A gripper hangs on four posts under a robot's hand column. This part joins the posts to the column and keeps both on one axis.

Datum: the column's axis; x and y in the plane of the joint.

- Column above: 46 mm flange with four M4 threads on a 38 mm circle, on the x and y axes
- Posts below: M4 threads at x ±21, y ±17 mm
- A 22 mm centre post runs through into the column and sets the axis
- A 5 mm dowel at x 12, y 12 mm runs through and sets the angle
- Load: 10 kg lifted at 1 g, 16 N m of torque, and 102 N sideways from the work in the jaws, 193 mm below the plate
- The hand turns at up to 1,700°/s past a fixed camera lens, which begins 59 mm from the axis
- 600 a year

The part is flat with a few accurate holes, so it is milled from 6061 flat bar, 8 mm thick, and anodised.

A 22 mm bore fits the centre post, and a reamed 5 mm hole takes the dowel. Post and dowel set the position, so the eight M4 clearance holes need no accuracy.

The load is light. Lifting 10 kg at 1 g puts 10 × 2 × 9.81 / 4 = 49 N on each post. The side load tips the gripper, and as the hand rolls, it can come from any side. At worst it tips the gripper over one diagonal of the posts. The other two posts, 53 mm apart measured square to that diagonal, then carry it alone: 102 × 193 / 53 = 371 N, which makes 420 N on one post. The nearest column screw is 17 mm from each post, so the lever is short. The plate is narrowest at the screw on minus y, 21 mm from the posts beside it. Between bore and edge, that screw's hole leaves 8.5 mm of plate, which bends at 420 × 21 / (8.5 × 8² / 6) = 97 MPa even if it takes the post's whole load. 6061-T6 yields at about 240 MPa. The 8 mm thickness also suits M4 x 16 screws, which keep 8 mm for the thread.

The outline is 69 x 57 mm, longer toward minus x and plus y. Its farthest corner sweeps a radius of 52.6 mm and passes the lens with more than 6 mm to spare.

The model, in build123d:

```python
"""Hand plate."""

import math
from collections import namedtuple
from build123d import *

SLIP = 0.03
LEAD_IN = 0.5
COLUMN_DOWEL = (5, 50)
COLUMN_PCD = 38
HAND_PLATE_T = 8
HAND_PLATE_X = (-42, 27)
HAND_PLATE_Y = (-24, 33)
HAND_POSTS = [(x, y) for x in (-21, 21) for y in (-17, 17)]
CENTRE_POST_D = 22
COLUMN_DOWEL_AT = (12, 12)
C_MOUNT = 25.4
DOWN = (0, 0, -1)
HANG = (Align.CENTER, Align.CENTER, Align.MAX)
PITCH = {3: 0.5, 4: 0.7, 5: 0.8, 6: 1, 8: 1.25, 12: 1, 15: 1, 17: 1, 25: 1.5, 26: 1, C_MOUNT: C_MOUNT / 32}
CLEAR = {3: 3.4, 4: 4.5, 5: 5.5, 10: 11}
Holes = namedtuple("Holes", "kind d depth along points")


def polar(radius, angle, z=0, x=0):
    return (x + radius * math.cos(math.radians(angle)), radius * math.sin(math.radians(angle)), z)


def circle_of(pcd, count, z, first=None, x=0):
    return [polar(pcd / 2, (180 / count if first is None else first) + 360 * k / count, z, x) for k in range(count)]


def level(points, z):
    return [(x, y, z) for x, y in points]


HAND_PLATE_HOLES = {
    "column screws": Holes("through", CLEAR[4], HAND_PLATE_T, DOWN, circle_of(COLUMN_PCD, 4, 0, 0)),
    "post screws": Holes("through", CLEAR[4], HAND_PLATE_T, DOWN, level(HAND_POSTS, 0)),
    "pilot": Holes("seat", CENTRE_POST_D, HAND_PLATE_T + 1, DOWN, [(0, 0, 0)]),
    "column dowel": Holes("reamed", COLUMN_DOWEL[0] + SLIP, HAND_PLATE_T + 1, DOWN, [(*COLUMN_DOWEL_AT, 0)]),
}


def aim(point, along, back=0.0):
    """The place of a screw or drill whose -z points along the hole, so far back from its mouth."""
    return Plane(Vector(point) - Vector(along) * back, z_dir=-Vector(along)).location


def drilled_depth(holes):
    """A blind thread or reamed hole is drilled on past its end."""
    return holes.depth + {"tapped": 3 * PITCH.get(holes.d, 0), "reamed": 1.5}.get(holes.kind, 0)


def drilled_size(holes):
    reaming = (0.1 if holes.d < 5 else 0.2) * (holes.kind == "reamed")
    return round(holes.d - (PITCH[holes.d] if "tapped" in holes.kind else reaming), 1)


def drillings(*rows):
    """What these rows of holes take out of a piece."""
    cuts = []
    for holes in rows:
        with BuildPart() as cut:
            Cylinder(holes.d / 2, holes.depth, align=HANG)
            if holes.kind in ("tapped", "reamed"):
                Cylinder(drilled_size(holes) / 2, drilled_depth(holes), align=HANG)
            if holes.kind in ("seat", "opening"):
                Cone(holes.d / 2, holes.d / 2 + LEAD_IN, LEAD_IN, align=HANG)
        cuts += [aim(point, holes.along) * cut.part for point in holes.points]
    return cuts


with BuildPart() as plate:
    with BuildSketch(Plane((HAND_PLATE_X[0], HAND_PLATE_Y[0], 0))):
        RectangleRounded(HAND_PLATE_X[1] - HAND_PLATE_X[0], HAND_PLATE_Y[1] - HAND_PLATE_Y[0], 2, align=Align.MIN)
    extrude(amount=-HAND_PLATE_T)
    add(drillings(*HAND_PLATE_HOLES.values()), mode=Mode.SUBTRACT)

result = plate.part
```
